Please design the arm that joins the starboard float to a survey boat's deck. Crews take it off the deck for transport, by hand.

Coordinates are from centreline, transom and keel (x, y, z), in mm. On deck it lies on a flat rubber pad with its top at z 241. Three M5 threads are at x 186, y 370, 478 and 586. The flat deck ends near x 204. The float offers an upright flat face at x 357, looking inboard, from y 346 to 484 and from z 146 up. Its three M5 threads are at z 167, y 376, 414 and 452.

A knock loads the float with 100 N, up or down, at x 370. Salt water and sun. 120 a year.

The arm joins a level face to an upright one, 74 mm lower at the screws. One sheet with two bends does that without welds. I take 5052-H32, 3 mm thick, which bends well and resists salt water; it is cut by laser and powder coated.

The root lies flat to x 210, just past the deck's edge. There the sheet turns down 19°, runs 146 mm, and turns another 71° into an upright tab. Both bends have an inside radius of 6.

Bending is worst at the root, so the sheet is 246 wide at the screws and tapers to 112 at the tab. At the row of screws, 100 × 184 / (230 × 3² / 6) = 53 MPa, against a yield near 190. The tab ends at z 153, clear of the float's ledge.

All six holes are 5.5 mm, so the screws go in easily. A curved groove 1 mm deep is milled in the top. On square cut edges the coat would be thin: they could cut the crew's hands, and salt water would get at the metal there first. So an edge-rounding machine brushes all cut edges, those of the holes and the groove too, to a radius of 0.5 mm while the sheet is still flat. Then it is bent and coated. The program draws these edges square, and carries the radius as a note.

The part in CadQuery (millimetres):

```python
"""Starboard wing. x and y are the boat's; z = 0 is the underside of the root, at z 241 of the boat."""

from math import cos, radians
import cadquery as cq

CLEAR = {3: 3.4, 4: 4.5, 5: 5.5, 6: 6.6}  # clearance holes of metric screws
DECK = 240
FLOAT_X = 370
POCKET_DEPTH = 13
FLOAT_SCREWS = [(y, 167) for y in (376, 414, 452)]
WING_T, WING_BEND_R, WING_DROOP = 3, 6, 19  # all cut edges, drawn square here, are rounded to 0.5 before bending and coating
WING_ROOT_X, WING_KNEE_X = 165, 210
WING_ROOT_Y, WING_KNEE_Y, WING_TIP_Y, WING_TAB = (352, 604), (352, 592), (358, 470), 34
WING_SCREW_X, WING_SCREW_Y, WING_SCREW_STEP = 186, 478, 108
WING_SCREWS = [(WING_SCREW_X, WING_SCREW_Y + k * WING_SCREW_STEP) for k in (-1, 0, 1)]
WING_SWAGE, SWAGE_W, SWAGE_DEPTH = [(34, 456), (72, 476), (122, 442)], 5, 1
WING_PAD = 1  # rubber under the root, against chafe
WING_TIP_BEND = 90 - WING_DROOP
WING_SPAN = (FLOAT_X - POCKET_DEPTH - WING_T - WING_KNEE_X - WING_BEND_R) / cos(radians(WING_DROOP))  # flat between the bends
WING_SLOPE = cq.Location((WING_KNEE_X, 0, -WING_BEND_R), (0, WING_DROOP, 0)) * cq.Location((0, 0, WING_BEND_R))  # undersides
WING_DROP = WING_SLOPE * cq.Location((WING_SPAN, 0, -WING_BEND_R), (0, WING_TIP_BEND, 0)) * cq.Location((0, 0, WING_BEND_R))
WING_TAB_HOLES = [(DECK + WING_PAD + WING_DROP.toTuple()[0][2] - z, y) for y, z in FLOAT_SCREWS]


def wing_root():
    return (
        cq.Workplane("XY")
        .polyline([(WING_ROOT_X, WING_ROOT_Y[0]), (WING_KNEE_X, WING_KNEE_Y[0]), (WING_KNEE_X, WING_KNEE_Y[1]), (WING_ROOT_X, WING_ROOT_Y[1])])
        .close()
        .extrude(WING_T)
        .edges("|Z and <X")
        .fillet(8)
        .faces(">Z")
        .workplane(origin=(0, 0, 0))
        .pushPoints(WING_SCREWS)
        .hole(CLEAR[5])
    )


def wing_span():
    points = [cq.Vector(x, y, 0) for x, y in WING_SWAGE]
    centre = cq.Edge.makeThreePointArc(*points).arcCenter()
    outer, inner = (
        [(p + (p - centre).normalized() * d).toTuple()[:2] for p in points]
        for d in (SWAGE_W / 2, -SWAGE_W / 2)
    )
    return (
        cq.Workplane("XY")
        .polyline([(0, WING_KNEE_Y[0]), (WING_SPAN, WING_TIP_Y[0]), (WING_SPAN, WING_TIP_Y[1]), (0, WING_KNEE_Y[1])])
        .close()
        .extrude(WING_T)
        .faces(">Z")
        .workplane(origin=(0, 0, 0))
        .moveTo(*outer[0])
        .threePointArc(outer[1], outer[2])
        .tangentArcPoint(inner[2], relative=False)
        .threePointArc(inner[1], inner[0])
        .tangentArcPoint(outer[0], relative=False)
        .close()
        .cutBlind(-SWAGE_DEPTH)
    )


def wing_tab():
    return (
        cq.Workplane("XY")
        .moveTo(0, WING_TIP_Y[0])
        .rect(WING_TAB, WING_TIP_Y[1] - WING_TIP_Y[0], centered=False)
        .extrude(WING_T)
        .edges("|Z and >X")
        .fillet(8)
        .faces(">Z")
        .workplane(origin=(0, 0, 0))
        .pushPoints(WING_TAB_HOLES)
        .hole(CLEAR[5])
    )


part = wing_root()
for place, flat, angle, (y0, y1) in ((WING_SLOPE, wing_span(), WING_DROOP, WING_KNEE_Y), (WING_DROP, wing_tab(), WING_TIP_BEND, WING_TIP_Y)):
    bend = (
        cq.Workplane("YZ")
        .moveTo(y0, 0)
        .rect(y1 - y0, WING_T, centered=False)
        .revolve(angle, (0, -WING_BEND_R), (-1, -WING_BEND_R))
    )
    part = part.union(cq.Workplane(obj=flat.union(bend).val().moved(place)))

result = part
```
